Every servo we ship needs its type and rating readable on the top face for as long as it is in use. The place for it is a flat field moulded in glass-filled nylon, 10.2 mm long and 16.0 mm wide with 0.5 mm corner radii. A frame on all four sides stands 0.25 mm above the field. Nothing else touches the part, but fingers, dust and grease wipe across it, and a horn sweeps above the frame, so nothing may stand higher than that. It goes on by hand as the last step, after testing. Temperature is -10 to +50 degrees C. We use 100,000 a year.

The frame protects the edges only if the film lies below it. PET film 0.15 mm thick ends 0.1 mm under the frame's top, so a wiping finger meets the frame first. PET also stands grease and 50 degrees C. A finger still reaches the middle of the field and would wear print off the top, so the type and rating are printed on the underside of clear film, with the adhesive behind them, 0.15 mm in all.

The outline is 10.0 x 15.8 mm. That leaves 0.1 mm on each side, enough to place it by hand without an edge riding up on the frame. The corners are 0.6 mm, a little rounder than the field's 0.5 mm, so they clear too.

A plain rectangle like this is cut from self-adhesive film with an etched flexible die, which holds the outline to 0.1 mm, so at least 0.05 mm is left on each side. A steel-rule die is cheaper but can be 0.25 mm out, more than the 0.2 mm of play in the field.

CAD program (CadQuery, mm):

```python
"""Label. Its print is left off."""

import cadquery as cq

PLATFORM_W = 17.8
PLATFORM_END = 13.9
FIELD_X = 1.9
FRAME_W = 0.9
FIELD_L = PLATFORM_END - FIELD_X - 2 * FRAME_W
FIELD_W = PLATFORM_W - 2 * FRAME_W
LABEL_L, LABEL_W, LABEL_T, LABEL_R = FIELD_L - 0.2, FIELD_W - 0.2, 0.15, 0.6

result = (
    cq.Workplane("XY")
    .rect(LABEL_L, LABEL_W)
    .extrude(LABEL_T)
    .edges("|Z")
    .fillet(LABEL_R)
)
```
